Closes a 1200 V power module, carrying its busbar terminals. In mm, x across, y along, z up from the sink face's middle:
- Base 86 x 169, top z 3; footprint limit 89 x 172.
- At x ±36.5: mounting washers, 10 wide, y 0, ±39, ±78; 3 mm case screws from below, y -25.5, 58.5, through ears to z 5.
- Driver-terminal towers, top z 24.2, |x| 26.8…41.6: y -69.4…-47.6 both sides, -19.4…-8.6 right, 8.6…30.4 left.
- Upright bars, 2 thick, later folded inward at z 36.8 over M8 nuts on x 0: minus x 11, y 74.5; plus x 13.3, y 37.5; output x -12, y -17.5, 0.5; reaching 9 past nut centres along y and, once folded, 10 past x 0.
- Minus shifts to x 9.3 below z 26; plate top z 14.1.
- Inside, a dam to |x| 28.3, |y| 83.4, top z 18.5, holds silicone gel to about z 16.

Terminals take 10 N·m, 100 N upward, screws 14 deep; 25 mm surface path between them and from all terminals to washers. Dust, vibration. 50,000 yearly.

The cover must insulate, hold nuts against 10 N·m and let upright bars through. Injection-moulded PA6-GF30 V0 gives thin ribs and pockets cheaply at 50,000 a year. The main walls are 2.2 mm, mostly with 1° draft.

A raised ridge carries the power terminals. Its hexagon pockets take the torque at six corners. Each pushes square to a flat, so with the play its lever is just under half a flat: 10 N·m / (6 x 3.5 mm) = 480 N each at most, as the nut's flange also grips the tab. Closed wells, 16.3 mm below the tabs' top, keep screws off live parts.

The bars pass through sleeves with about 0.2 mm a side at the top for epoxy, which takes the upward pull. Rounded lips beside them are anvils for folding the tabs. Ribs hold the DC plates down, and a wall up to 1.4 mm thick parts the DC bars.

Between neighbouring terminals, three cross grooves 8.1 mm deep lengthen the surface path. Four grooves in each screw recess beside a tower do the same towards washers; opening sideways, they need two mould slides.

The model, in build123d:

```python
"""Cover."""

from math import copysign, radians, tan
from build123d import *

BASE_W, BASE_L, BASE_T, BASE_R = 86, 169, 3, 6  # it lies within the cover's skirt
CROWN = 0.1  # the underside is convex between the screw rows: what soldering leaves of the pressed bow
HOLE_X = 36.5
HOLE_PITCH = 39
HOLE_YS = [HOLE_PITCH * n for n in range(-2, 3)]
CASE_SCREWS = [(side, y) for side in (-1, 1) for y in (-25.5, 58.5)]  # in line with the mounting holes
SCREW_L = 14
CORE_D = 2.3
BOSS_D = 6.4
EAR_Z = 5
CASE_W, CASE_L, CASE_R = 89, 172, 2
SKIRT_Z, DECK_Z, EDGE_R, DRAFT = 1.8, 22, 0.7, 1
WALL, PLAY, SEAL_GAP = 2.2, 0.25, 0.2  # SEAL_GAP is the bond line round towers and necks
LEAD_IN, LEAD_ANGLE = 0.8, 25  # chamfers that guide the upright tabs
CEILING_Z = DECK_Z - WALL
RECESS_R = 5.6
SEAT_Y = HOLE_YS[-1] - RECESS_R  # beyond it the walls stand wholly on a bead of adhesive
GROOVE_Z, GROOVE_PITCH, GROOVE_H, GROOVE_DEPTH, GROOVES, GROOVE_END = 9.5, 3.1, 1.7, 1.2, 4, -83
GROOVED = {-1: HOLE_YS[:4], 1: HOLE_YS[:3]}  # the recesses beside a signal pad, left and right
RIDGE_W, RIDGE_FRONT, RIDGE_Z, RIDGE_WALL = 32.2, -31.8, 34.8, 1.5
RIDGE_CEILING_Z = 31.5
CUT_YS, CUT_PITCH, CUT_W, CUT_Z, CUT_R, CUTS = (19, 56), 5.9, 2.6, 26.7, 0.5, 3  # cross grooves between the power tabs
SLEEVE_Z, SLEEVE_XS = CUT_Z - RIDGE_WALL, (6.5, 10.5, -8)  # lower end and inner faces of the sleeves that hold the bars' necks
PROP_PITCH, PROP_T = 7, 2  # ribs that hold the DC plates down
BARRIER_X, BARRIER_T, BARRIER_YS, BARRIER_Z = 11.3, 1.4, (12, 64), 14.5  # a wall between the DC necks, down into the gel
TRAY_MARGIN, TRAY_Z = 1, 33.3
RIM_X, RIM_MARGIN, RIM_Z, RIM_W, RIM_R = 24.8, 8.2, 23.5, 1, 0.3
MOAT_Z = 21
BAR_T = 2
BAR_R = 1.6
TAB_Z = 36.8
TAB_TIP = 10
TAB_MARGIN = 9
BEND_R = BAR_R + BAR_T / 2
MINUS_X, PLUS_X, OUTPUT_X = 11, 13.3, -12  # middle planes of the necks; the folds lie beyond the nuts' bearing faces
MINUS_YS, PLUS_YS, OUTPUT_YS = [74.5], [37.5], [-17.5, 0.5]  # screws
TERMINALS = [(MINUS_X, MINUS_YS), (PLUS_X, PLUS_YS), (OUTPUT_X, OUTPUT_YS)]
SCREW_YS = MINUS_YS + PLUS_YS + OUTPUT_YS
M8_D, M8_FLATS, M8_H, M8_FLANGE, M8_EDGE, M8_CONE = 8, 13, 8, 17.9, 1.2, 1.1  # flange nut, DIN 6923; rim drawn sharp
M8_Z = TRAY_Z + M8_EDGE  # the flange is uppermost; a screw lifts it against the tab
M8_WELL_D, M8_WELL_Z, BOSS_WALL = 9, 20.5, 1.7
PADS = [(-1, [-64, -53]), (1, [-64, -53]), (1, [-14]), (-1, [14, 25])]  # lower gate, upper gate, collector, sensor
TOWER_X, TOWER_OUT_X, TOWER_MARGIN, TOWER_Z = 26.8, 41.6, 5.4, 24.2
BEAD_H = 0.5
SOLDER_T = 0.2
COPPER_T = 0.3
CERAMIC_T = 0.38
BACK_Z = BASE_T + SOLDER_T
CERAMIC_Z = BACK_Z + COPPER_T
TRACK_Z = CERAMIC_Z + CERAMIC_T
CHIP_Z = TRACK_Z + COPPER_T
FOOT_Z = CHIP_Z + BAR_T / 2
SPACER_T = 0.76
PLUS_Z = FOOT_Z + 2 * BEND_R  # middle planes of the plates
MINUS_Z = PLUS_Z + BAR_T + SPACER_T
LAP_X = 2 * BARRIER_X - PLUS_X
JOGGLE_Z = 26
JOGGLE_ANGLE = 30
UP = (Align.CENTER, Align.CENTER, Align.MIN)


def lean(height):
    """How far a drafted wall moves in over this height."""
    return height * tan(radians(DRAFT))


def span(ys, margin):
    """From a margin before the first place to a margin past the last."""
    return ys[0] - margin, ys[-1] + margin


def block(xs, ys, zs, radius=0, taper=DRAFT):
    """A drafted block; xs and ys are its sides at the first of zs."""
    with BuildPart() as prism:
        with BuildSketch(Plane.XY.offset(zs[0])) as plan:
            with Locations((sum(xs) / 2, sum(ys) / 2)):
                Rectangle(abs(xs[1] - xs[0]), ys[1] - ys[0])
            if radius:
                fillet(plan.vertices(), radius)
        extrude(amount=zs[1] - zs[0])
        if taper:
            walls = prism.faces() - prism.faces().filter_by(Plane.XY)
            draft(walls, Plane.XY.offset(zs[0]), taper if zs[1] > zs[0] else -taper)
    return prism.part


def recess(side, y, radius):
    """The room round a mounting screw, flared for the side slide; the corner ones are open to the ends."""
    reach = 2 * RECESS_R
    with BuildSketch() as room:
        with BuildLine():
            arc = CenterArc((HOLE_X, y), radius, 90 + DRAFT, 180 - 2 * DRAFT)
            far = PolarLine(arc @ 0, reach, DRAFT)
            near = PolarLine(arc @ 1, reach, -DRAFT)
            Line(far @ 1, near @ 1)
        make_face()
        if abs(y) == HOLE_YS[-1]:
            with Locations((HOLE_X - radius, y)):
                Rectangle(radius + reach, reach, align=(Align.MIN, Align.MIN if y > 0 else Align.MAX))
        if side < 0:
            mirror(about=Plane.YZ, mode=Mode.REPLACE)
    return room.sketch


def case_body(inset, top):
    """The case's drafted outline, set in by a wall, from the skirt up."""
    with BuildPart() as body:
        with BuildSketch(Plane.XY.offset(SKIRT_Z)) as plan:
            Rectangle(CASE_W - 2 * inset, CASE_L - 2 * inset)
            add([recess(side, y, RECESS_R + inset) for side in (-1, 1) for y in HOLE_YS], mode=Mode.SUBTRACT)
            across, along = plan.vertices().group_by(Axis.X), plan.vertices().group_by(Axis.Y)
            fillet(across[0] + across[-1] + along[0] + along[-1], EDGE_R if inset else CASE_R)
        extrude(amount=top - SKIRT_Z)
        draft(body.faces() - body.faces().filter_by(Plane.XY), Plane.XY.offset(SKIRT_Z), DRAFT)
    return body.part


def anvil(x, ys):
    """A lip beside a neck's slot, with its rounded face at x; it clears the nuts' flanges."""
    with BuildPart() as lip:
        add(block((x, x - copysign(WALL, x)), span(ys, TAB_MARGIN), (RIDGE_CEILING_Z, TAB_Z - BAR_T)))
        fillet(lip.edges().group_by(Axis.Z)[-1].sort_by(Axis.X)[-1 if x > 0 else 0], BAR_R)
        with Locations([(0, y, TRAY_Z) for y in ys]):
            Cylinder(M8_FLANGE / 2 + PLAY, M8_H, align=UP, mode=Mode.SUBTRACT)
    return lip.part


def ridge():
    """The raised middle of the cover, blended into the deck, with its cross grooves."""
    half, back = RIDGE_W / 2, CASE_L / 2 - lean(DECK_Z - SKIRT_Z)
    with BuildPart() as raised:
        add(block((-half - 1, half + 1), (RIDGE_FRONT - 1, back + 1), (CEILING_Z, DECK_Z)))
        add(block((-half, half), (RIDGE_FRONT, back), (DECK_Z, RIDGE_Z), CASE_R))
        levels = raised.faces().filter_by(Plane.XY).sort_by(Axis.Z)
        fillet(levels[1].inner_wires()[0].edges() + levels[2].edges(), EDGE_R)
        split(bisect_by=Plane((0, back, DECK_Z), z_dir=(0, 1, lean(1))), keep=Keep.BOTTOM)
        with BuildSketch(Plane.YZ) as cut:
            with Locations([(y, CUT_Z) for y in CUT_YS]), GridLocations(CUT_PITCH, 0, CUTS, 1):
                Trapezoid(CUT_W + 2 * lean(TAB_Z - CUT_Z), TAB_Z - CUT_Z, 90 + DRAFT, align=UP[1:])
            with Locations((0, RIDGE_Z)):
                Rectangle(CASE_L, WALL, align=UP[1:])
            fillet(cut.vertices().group_by(Axis.Y)[1].sort_by(Axis.X)[1:-1], CUT_R)
        extrude(amount=RIDGE_W, both=True, mode=Mode.SUBTRACT)
        for x, ys in TERMINALS:  # a shallow tray under each tab, and the rounded anvil over which the tab is folded
            side = copysign(1, x)
            add(block((x, -side * (TAB_TIP + TRAY_MARGIN)), span(ys, TAB_MARGIN + TRAY_MARGIN), (RIDGE_Z, TRAY_Z), EDGE_R), mode=Mode.SUBTRACT)
            add(anvil(x - side * (BAR_T / 2 + SEAL_GAP), ys))
    return raised.part


def cover_hollow():
    """All that is cored out of the cover from below."""
    half, cuts = RIDGE_W / 2 - RIDGE_WALL, CUT_PITCH + CUT_W / 2 + RIDGE_WALL
    front, back = RIDGE_FRONT + RIDGE_WALL, CASE_L / 2 - WALL - lean(CEILING_Z - SKIRT_Z)
    floor_z = M8_Z - M8_H - BOSS_WALL
    in_ridge = block((-half, half), (front, back), (CEILING_Z, RIDGE_CEILING_Z), EDGE_R)
    with BuildPart() as hollow:
        add(block(span([0], BASE_W / 2 + PLAY), span([0], BASE_L / 2 + PLAY), (SKIRT_Z, BASE_T + BEAD_H), BASE_R))
        seat = split(case_body(WALL / 2, CEILING_Z), Plane.XY.offset(BASE_T + CROWN), mode=Mode.PRIVATE)
        seat &= block(span([0], CASE_W / 2), span([0], SEAT_Y), (SKIRT_Z, DECK_Z), taper=-DRAFT)
        add(seat, mode=Mode.SUBTRACT)  # it clears the plate's bow, and leaves a rebate for the adhesive round each screw recess and across the ends
        add(case_body(WALL, CEILING_Z))
        add(in_ridge)
        add(block(span([0], half + EDGE_R), (front, back - WALL), (CEILING_Z, CEILING_Z + 2 * LEAD_IN), taper=LEAD_ANGLE))
        for y in CUT_YS:  # floor and cheeks of the cross grooves
            add(block((-RIDGE_W, RIDGE_W), span([y], cuts), (RIDGE_CEILING_Z, SLEEVE_Z)), mode=Mode.SUBTRACT)
        with BuildSketch(Plane.XY.offset(RIDGE_CEILING_Z)):  # nut bosses, tied to each other and to the cheeks
            with Locations([(0, y) for y in SCREW_YS]):
                RegularPolygon(M8_FLATS / 2 + PLAY + BOSS_WALL, 6, major_radius=False, rotation=30)
                Rectangle(M8_D, 2 * (TAB_MARGIN + RIDGE_WALL))
        extrude(amount=floor_z - RIDGE_CEILING_Z, taper=DRAFT, mode=Mode.SUBTRACT)
        with BuildSketch(Plane.XY.offset(floor_z)):
            with Locations([(0, y) for y in SCREW_YS]):
                Circle(M8_WELL_D / 2 + BOSS_WALL)
        extrude(amount=M8_WELL_Z - BOSS_WALL - floor_z, taper=DRAFT, mode=Mode.SUBTRACT)
        with Locations([(0, y) for y in MINUS_YS + PLUS_YS]), GridLocations(0, PROP_PITCH, 1, 2):
            add(block((0, LAP_X - BEND_R - PLAY), span([0], PROP_T / 2), (SLEEVE_Z, MINUS_Z + BAR_T / 2)), mode=Mode.SUBTRACT)
        for (x, ys), face in zip(TERMINALS, SLEEVE_XS):  # a sleeve round each neck, with a lead-in for the upright tab
            add(block((face, copysign(RIDGE_W, x)), span(ys, TAB_MARGIN + 2 * WALL), (RIDGE_CEILING_Z, SLEEVE_Z)), mode=Mode.SUBTRACT)
            add(block(span([x], BAR_T / 2 + SEAL_GAP), span(ys, TAB_MARGIN + SEAL_GAP), (TAB_Z, SLEEVE_Z), taper=-DRAFT / 2))
            mouth = span([x], BAR_T / 2 + LEAD_IN), span(ys, TAB_MARGIN + LEAD_IN)
            add(block(*mouth, (SLEEVE_Z, SLEEVE_Z + 2 * LEAD_IN), taper=LEAD_ANGLE) & in_ridge)
        inner, along = LAP_X - BAR_T / 2 - 2 * SEAL_GAP, span(MINUS_YS, TAB_MARGIN + 2 * SEAL_GAP)
        add(block((inner, MINUS_X + BAR_T / 2 + LEAD_IN), along, (SLEEVE_Z, SKIRT_Z), taper=-DRAFT / 2))  # the minus tab's way up the back wall
        ramp = Plane((inner, 0, JOGGLE_Z + SEAL_GAP), z_dir=(1, 0, -tan(radians(JOGGLE_ANGLE))))
        add(block((inner, MINUS_X), along, (SLEEVE_Z, RIDGE_CEILING_Z)).split(ramp))  # room for its joggle
        add(block(span([BARRIER_X], BARRIER_T / 2), BARRIER_YS, (CUT_Z, BARRIER_Z)), mode=Mode.SUBTRACT)
        with Locations([(side * HOLE_X, y, EAR_Z) for side, y in CASE_SCREWS]):  # bosses for the case screws
            Cone(BOSS_D / 2, BOSS_D / 2 + lean(CEILING_Z - EAR_Z), CEILING_Z - EAR_Z, align=UP, mode=Mode.SUBTRACT)
            Cone(CORE_D / 2 + lean(SCREW_L) / 2, CORE_D / 2, SCREW_L, align=UP)
    return hollow.part


def creepage_grooves():
    """Grooves round the signal pads and in the recesses beside them; they open toward the side slides."""
    depth, flare = GROOVE_DEPTH + lean(GROOVE_Z), lean(CASE_W / 2) / 2
    with BuildPart() as grooves:
        with BuildSketch():
            add([recess(side, y, RECESS_R + depth) for side, ys in GROOVED.items() for y in ys])
            with Locations([(side * CASE_W / 2, (ys[0] // HOLE_PITCH + 0.5) * HOLE_PITCH) for side, ys in PADS]):
                Rectangle(2 * depth, HOLE_PITCH)  # along the outer face under each pad
            with Locations((0, GROOVE_END)):
                Rectangle(CASE_L, CASE_L, align=(Align.CENTER, Align.MAX), mode=Mode.SUBTRACT)
        extrude(amount=DECK_Z)
        with BuildSketch(Plane.XZ):
            narrow, wide = GROOVE_H / 2 - flare, GROOVE_H / 2 + flare
            with Locations([(0, GROOVE_Z + n * GROOVE_PITCH) for n in range(GROOVES)]):
                Polygon((0, -narrow), (CASE_W, -wide), (CASE_W, wide), (0, narrow), align=None)
            mirror(about=Plane.YZ)
        extrude(amount=CASE_L / 2, both=True, mode=Mode.INTERSECT)
    return grooves.part


with BuildPart() as cover:
    add(case_body(0, DECK_Z))
    fillet(cover.edges().group_by(Axis.Z)[-1], EDGE_R)
    add(ridge())
    outline = case_body(0, RIM_Z)
    for side, ys in PADS:  # a rim and a moat round each tower
        rim = outline & block((side * RIM_X, side * CASE_W), span(ys, RIM_MARGIN), (CEILING_Z, RIM_Z), RIM_W)
        add(rim.fillet(RIM_R, rim.edges().group_by(Axis.Z)[-1]))
        moat_xs = side * (RIM_X + RIM_W), side * (CASE_W / 2 - lean(RIM_Z) - RIM_W)
        add(block(moat_xs, span(ys, RIM_MARGIN - RIM_W - PLAY), (RIM_Z, MOAT_Z), EDGE_R), mode=Mode.SUBTRACT)
        window_xs = side * (TOWER_X - SEAL_GAP), side * (TOWER_OUT_X + SEAL_GAP)
        add(block(window_xs, span(ys, TOWER_MARGIN + SEAL_GAP), (TOWER_Z, CEILING_Z), EDGE_R, -DRAFT), mode=Mode.SUBTRACT)
    add(cover_hollow(), mode=Mode.SUBTRACT)
    add(creepage_grooves(), mode=Mode.SUBTRACT)
    with BuildSketch(Plane.XY.offset(M8_Z)):  # nut pockets
        with Locations([(0, y) for y in SCREW_YS]):
            RegularPolygon(M8_FLATS / 2 + PLAY, 6, major_radius=False, rotation=30)
    extrude(amount=-M8_H, taper=DRAFT, mode=Mode.SUBTRACT)
    with Locations([(0, y, TRAY_Z - M8_CONE) for y in SCREW_YS]):  # seats for the flanges
        Cone(M8_FLATS / 2 - PLAY, M8_FLANGE / 2 + PLAY, M8_CONE, align=UP, mode=Mode.SUBTRACT)
    with Locations([(0, y, M8_WELL_Z) for y in SCREW_YS]):  # blind wells for the screws' tips
        Cone(M8_WELL_D / 2, M8_WELL_D / 2 + lean(M8_H), M8_H, align=UP, mode=Mode.SUBTRACT)

result = cover.part
```
